A small motor turns a large drum through a wire rope, without slip or play. This part sits on the motor's shaft. Heights are from the motor's front face.

- Shaft: 3.17 mm, 16 mm long, with a flat from 3.5 mm up.
- Drum: radius 84.5 mm, axis 91.7 mm away, travel 160°. It needs at least 1.9 N m from the motor's peak of 0.175 N m.
- Rope: 0.6 mm, preloaded to 45 N, three turns round this part. It lies between 11.5 and 18 mm up; its ends are fixed at different heights, so it may climb 0.7 mm a turn, right-handed.
- A fixed washer with a 10.5 mm bore reaches 3.9 mm up. Screw heads on a 17 mm circle, 3.8 mm across, reach 5.9 mm.
- It must come off for a motor change. Yearly number: 400.

Between drum and motor axis there are 7.2 mm. A radius of 6.5 mm leaves 0.7 mm, just more than the rope. The 13 mm diameter gives 169.6 / 13 = 13.0 : 1, or 2.29 N m at peak.

It is turned from 6061. The large diameter takes a right-hand groove of 0.7 mm pitch, cut like a fine thread. The travel winds 5.8 turns past the three that grip, so 8.8 × 0.7 = 6.2 mm of groove is used. The grooved part runs from 8 to 22.5 mm above the motor's face and covers the rope's whole band.

Below it, a 9 mm hub, 4.5 mm long, fits inside the washer's bore and keeps the large diameter above the screw heads. A 2 mm cross hole in the hub takes a set screw onto the shaft's flat. The 3.2 mm bore slides on and off.

The part in FreeCAD (millimetres):

```python
"""Yaw capstan. The hub's lower end is z = 0, which lies 3.5 mm above the motor's front face."""

import FreeCAD as App
import Part
from FreeCAD import Vector

CAPSTAN_L, CAPSTAN_HUB_D, CAPSTAN_HUB_L, CAPSTAN_BORE = 19, 9, 4.5, 3.2
CAPSTAN_SCREW_Z = 2.2
YAW_CAPSTAN_D = 13
LEAD = 0.3
UP = Vector(0, 0, 1)
BACK = Vector(-1, 0, 0)


def half_section(points):
    """A turned piece's half section from (diameter, z) corners."""
    corners = [Vector(d / 2, 0, z) for d, z in points]
    return Part.Face(Part.makePolygon(corners + corners[:1]))


def lead_in(at, way, d, size=LEAD):
    return Part.makeCone(d / 2 + size, d / 2 - 0.1, size + 0.1, at, way)


def bore(piece, at, way, d, depth, lead=0, both=False):
    """A hole from a face inward, with a lead-in at its mouth, or at both mouths."""
    piece = piece.cut(Part.makeCylinder(d / 2, depth, at, way))
    if lead:
        piece = piece.cut(lead_in(at, way, d, lead))
    if both:
        piece = piece.cut(lead_in(at + way * depth, way * -1, d, lead))
    return piece


def capstan_outline(d):
    """The large diameter gets a right-hand helical groove for the rope, cut like a fine thread; it isn't drawn."""
    return [(CAPSTAN_HUB_D, 0), (CAPSTAN_HUB_D, CAPSTAN_HUB_L), (d - 1, CAPSTAN_HUB_L), (d, CAPSTAN_HUB_L + 0.5), (d, CAPSTAN_L - 0.5), (d - 1, CAPSTAN_L)]


d = YAW_CAPSTAN_D

piece = half_section([(0, 0), *capstan_outline(d), (0, CAPSTAN_L)]).revolve(Vector(0, 0, 0), UP, 360)
piece = bore(piece, Vector(0, 0, 0), UP, CAPSTAN_BORE, CAPSTAN_L, LEAD, both=True)
# The screw hole starts 1 mm outside the hub and ends on the axis.
piece = bore(piece, Vector(CAPSTAN_HUB_D / 2 + 1, 0, CAPSTAN_SCREW_Z), BACK, 2, CAPSTAN_HUB_D / 2 + 1)

result = piece.removeSplitter()
Part.show(result)
```
